This is the fixed core of a drone's outer-rotor motor. It holds the windings and the shaft's bearings on top of the arm. z = 0 is the arm mount's flat pad, x points outward along the arm.

Interfaces:
- Mount: 40 mm recess, 2.5 mm deep; M5 screws from below at (±24, ±37).
- Controller housing's neck: M4 screws from below at (-48, ±19).
- Two bearings, 15 x 32 x 9 mm, at z = 3 to 12 and 42 to 51. The lower one pushes upward with the thrust.
- Stator: 40 mm bore, underside at z = 16, windings hanging 4 mm lower; bonded.
- Three 5.5 mm phase leads arrive from -x.
- Spinning parts: a ring of 58 to 61 mm radius from z = 9 up, and a cap at z = 52.

Thrust is 370 N and torque 16 N m at peak. Cooling air must reach the windings from below. Yearly need: 800.

Nearly everything here is round and must share one axis, so the piece is turned from 6061, with windows and threads milled afterwards.

A 7 mm disc lies on the pad and a 40 mm tower rises from it. A 2 mm spigot centres it in the mount. The disc's top stays 2 mm under the spinning ring.

Both bearings sit in 31.98 mm seats against shoulders that narrow the bore to 28 mm. The lower shoulder faces down, so thrust presses the bearing into metal and needs no extra ring. The tower's wall is 4 mm round the upper bearing.

A step of 23 mm radius carries the stator at z = 16, which keeps the windings 5 mm above the disc. The bond sees 16,000 / (20 x π x 40 x 18) = 0.35 MPa.

Four windows let air up to the windings. The one at -x is open to the rim for the phase leads.

The model, in build123d:

```python
"""Stator base. Here z = 0 is the arm tube's axis; the mount's pad, the brief's z = 0, lies at z = 33."""

from build123d import *

PAD_Z = 33
MOUNT_SCREWS = [(x, y) for x in (-24, 24) for y in (-37, 37)]
BASE_R, BASE_TOP, TOWER_R, TOWER_TOP, PILOT_DEPTH = 58, 40, 20, 84, 2
BEARING_D = 32
BEARING_W = 9
BEARING_Z = (36, 75)
STATOR_Z = 49
NECK_SCREWS = [(-48, -19), (-48, 19)]
UP = (0, 0, 1)
ON_BASE = (Align.CENTER, Align.CENTER, Align.MIN)


def facing(point, direction):
    """A place whose Z points along direction."""
    return Location(Plane(origin=point, z_dir=direction))


def boss(point, along, d, length, mode=Mode.ADD):
    with Locations(facing(point, along)):
        Cylinder(d / 2, length, align=ON_BASE, mode=mode)


def hole(point, along, d, depth, lead=0):
    """A hole from point, with a lead-in chamfer at its mouth."""
    boss(point, along, d, depth, Mode.SUBTRACT)
    if lead:
        with Locations(facing(point, along)):
            Cone(d / 2 + lead, d / 2, lead, align=ON_BASE, mode=Mode.SUBTRACT)


def polygon(points, plane=Plane.XY):
    """A face through corners (u, v) or (u, v, radius)."""
    with BuildSketch() as sketch:
        with BuildLine():
            Polyline(*[p[:2] for p in points], close=True)
        make_face()
        for u, v, radius in (p for p in points if len(p) == 3):
            fillet(sketch.vertices().sort_by_distance((u, v, 0))[0], radius)
    return plane * sketch.sketch


def turned(profile):
    """Revolves corners (r, z) about Z."""
    revolve(polygon(profile, Plane.XZ), Axis.Z)


SEAT_R, PILOT_Z = BEARING_D / 2 - 0.01, PAD_Z - PILOT_DEPTH  # N7 seat for the 6002
STATOR_BASE = [(SEAT_R + 0.5, PILOT_Z), (TOWER_R - 0.525, PILOT_Z), (TOWER_R - 0.025, PILOT_Z + 0.5), (TOWER_R - 0.025, PAD_Z), (BASE_R - 3, PAD_Z), (BASE_R, PAD_Z + 3),
               (BASE_R, BASE_TOP), (TOWER_R + 3, BASE_TOP), (TOWER_R + 3, STATOR_Z), (TOWER_R - 0.025, STATOR_Z), (TOWER_R - 0.025, TOWER_TOP - 1),
               (TOWER_R - 1.025, TOWER_TOP), (SEAT_R + 0.5, TOWER_TOP), (SEAT_R, TOWER_TOP - 0.5), (SEAT_R, BEARING_Z[1]), (SEAT_R - 2, BEARING_Z[1]),
               (SEAT_R - 2, BEARING_Z[0] + BEARING_W), (SEAT_R, BEARING_Z[0] + BEARING_W), (SEAT_R, PILOT_Z + 0.5)]
BASE_WINDOW = [(28, -13, 4.5), (52, -13, 4.5), (52, 13, 4.5), (28, 13, 4.5)]  # cooling air
PHASE_WAY = [(-BASE_R - 6, -13), (-40, -13), (-40, 13), (-BASE_R - 6, 13)]  # one window is open to the rim, for the phase leads

with BuildPart() as part:
    turned(STATOR_BASE)
    with BuildSketch(Plane.XY.offset(PAD_Z)):
        with PolarLocations(0, 4):
            add(polygon(BASE_WINDOW))
        add(polygon(PHASE_WAY))
    extrude(amount=BASE_TOP - PAD_Z, mode=Mode.SUBTRACT)
    for spots, d in ((MOUNT_SCREWS, 5), (NECK_SCREWS, 4)):
        for x, y in spots:
            hole((x, y, PAD_Z), UP, d, BASE_TOP - PAD_Z)

result = part.part
```
